This hollow shaft is the rotor's core in a motor built round a 25 mm tool shaft, which slides and turns inside it without touching. Heights run along the axis from the arm's underside: a gear hub of bore 32 is pressed on from below between 14 and 24 mm and driven by a 2 × 2 × 6 mm key; bearings 35 × 47 × 7 lie at 25 to 32 and 68 to 75; a magnet ring of bore 40 lies at 39 to 61; and an encoder hub of bore 32 sits at 81 to 102, held by an M3 set screw. It runs at 5,000 rpm with up to 1.9 N m, indoors, and 200 are needed a year.

Torque hardly matters: 1.9 N m in the thinnest full ring, 31.6 over 27 mm, makes under 1 MPa. Running true at 5,000 rpm decides the part. It is turned from C45 hollow bar, and its journals are ground between centres in the finished bore.

The 27 mm bore leaves 1 mm round the tool shaft. Outside, the diameters step so that everything slides on from an end. The magnet ring goes over a 39.97 mm seat against a 44 mm collar, and is bonded. The journals are 35.008 mm, in the middle of k5, and are ground to that fit, 35.002 to 35.013 mm, a light press for the thin inner rings. The nose is 32.03 mm for the gear hub. The encoder's seat is 31.97 mm, a slip fit.

Grinding reliefs lie at the shoulders, 0.2 mm deep. The keyway is only 1.2 mm deep, as it leaves 1.3 mm of wall. Collar and land beside the magnets give metal for balancing in two planes.

CAD program (CadQuery, mm):

```python
"""Roll rotor shaft."""

import cadquery as cq

SLIP = 0.03  # comes off a spigot that is centred in an H7 bore
GRIP = 0.008  # goes onto a ground journal that a bearing is pressed on: the middle of k5, which runs from 0.002 to 0.013
LEAD_IN = 0.5

ROTOR_BEARING_BORE, ROTOR_BEARING_WIDTH = 35, 7  # 6807 with C3 clearance, as its thin inner ring is pressed on
OUTER_SEAT = 18  # milled seats on the outer link's floor
SHIELD_T = 14
ROLL_HOUSING_Z = OUTER_SEAT + SHIELD_T
ROLL_HOUSING_H = 48
ROLL_HOUSING_ROOF = 3
WAVE_WASHER_H = 2
STATOR_L = 18
MAGNET_BORE = 40
MAGNET_L = 22
STATOR_Z = ROLL_HOUSING_Z + 9
UPPER_BEARING_Z = ROLL_HOUSING_Z + ROLL_HOUSING_H - ROLL_HOUSING_ROOF - WAVE_WASHER_H - ROTOR_BEARING_WIDTH
ROTOR_TOP, ROTOR_BORE, ROTOR_NOSE, ROTOR_COLLAR = 102, 27, 32, 44
HUB_SHOULDER, ROTOR_END, HUB_GRIP = 24, 14, 0.03  # the hub's top, the nose's end in it, and its press (p5 in H6)
ROLL_KEY, ROLL_KEY_Z = (2, 6, 1.2), 19  # a small key, for the thin wall


def corners(profile):
    """The (radius, z) corners of a turned section that is given as (diameter, z) or (diameter, z, chamfer)."""
    points, out = [cq.Vector(p[0] / 2, p[1]) for p in profile], []
    for k, (here, given) in enumerate(zip(points, profile)):
        neighbours = (points[k - 1], points[(k + 1) % len(points)])
        out += [here + (other - here).normalized() * given[2] for other in neighbours] if len(given) > 2 else [here]
    return [(p.x, p.y) for p in out]


def turned(profile):
    return cq.Workplane("XZ").polyline(corners(profile)).close().revolve(360, (0, 0), (0, 1))


MAGNET_Z = STATOR_Z - (MAGNET_L - STATOR_L) / 2
JOURNAL, NOSE, ENCODER_SEAT, JOURNAL_TOP = ROTOR_BEARING_BORE + GRIP, ROTOR_NOSE + HUB_GRIP, ROTOR_NOSE - SLIP, ROLL_HOUSING_Z + ROLL_HOUSING_H + 1
GRINDING_RELIEF, GRINDING_RELIEF_W = 0.4, 1.6
# the diameter that each grinding relief is cut into, and its low side
ROTOR_GROOVES = [(ROTOR_NOSE, HUB_SHOULDER - GRINDING_RELIEF_W), (ROTOR_BEARING_BORE, ROLL_HOUSING_Z - GRINDING_RELIEF_W),
                 (ROTOR_BEARING_BORE, UPPER_BEARING_Z)]


def rotor_shaft_profile():
    abutment = ROTOR_BEARING_BORE + 3
    return [(ROTOR_BORE, ROTOR_END, LEAD_IN), (NOSE, ROTOR_END, LEAD_IN), (NOSE, HUB_SHOULDER), (JOURNAL, HUB_SHOULDER, LEAD_IN), (JOURNAL, ROLL_HOUSING_Z),
            (MAGNET_BORE - SLIP, ROLL_HOUSING_Z, 1), (MAGNET_BORE - SLIP, MAGNET_Z + MAGNET_L), (ROTOR_COLLAR, MAGNET_Z + MAGNET_L, LEAD_IN),
            (ROTOR_COLLAR, UPPER_BEARING_Z - 3, LEAD_IN), (abutment, UPPER_BEARING_Z - 3), (abutment, UPPER_BEARING_Z), (JOURNAL, UPPER_BEARING_Z),
            (JOURNAL, JOURNAL_TOP, LEAD_IN), (ENCODER_SEAT, JOURNAL_TOP), (ENCODER_SEAT, ROTOR_TOP, LEAD_IN), (ROTOR_BORE, ROTOR_TOP, LEAD_IN)]


def keyway(shaft, z, key):
    """The cutter of a DIN 6885 keyway in the +x side of a shaft."""
    return cq.Workplane("YZ", origin=(shaft / 2 - key[2], 0, z)).slot2D(key[1], key[0], 90).extrude(key[0])


shaft = turned(rotor_shaft_profile())
for outside, low in ROTOR_GROOVES:
    d, high = outside - GRINDING_RELIEF, low + GRINDING_RELIEF_W
    shaft = shaft.cut(turned([(d, low), (outside + 1, low), (outside + 1, high), (d, high)]))
shaft = shaft.cut(keyway(ROTOR_NOSE, ROLL_KEY_Z, ROLL_KEY))

result = shaft
```
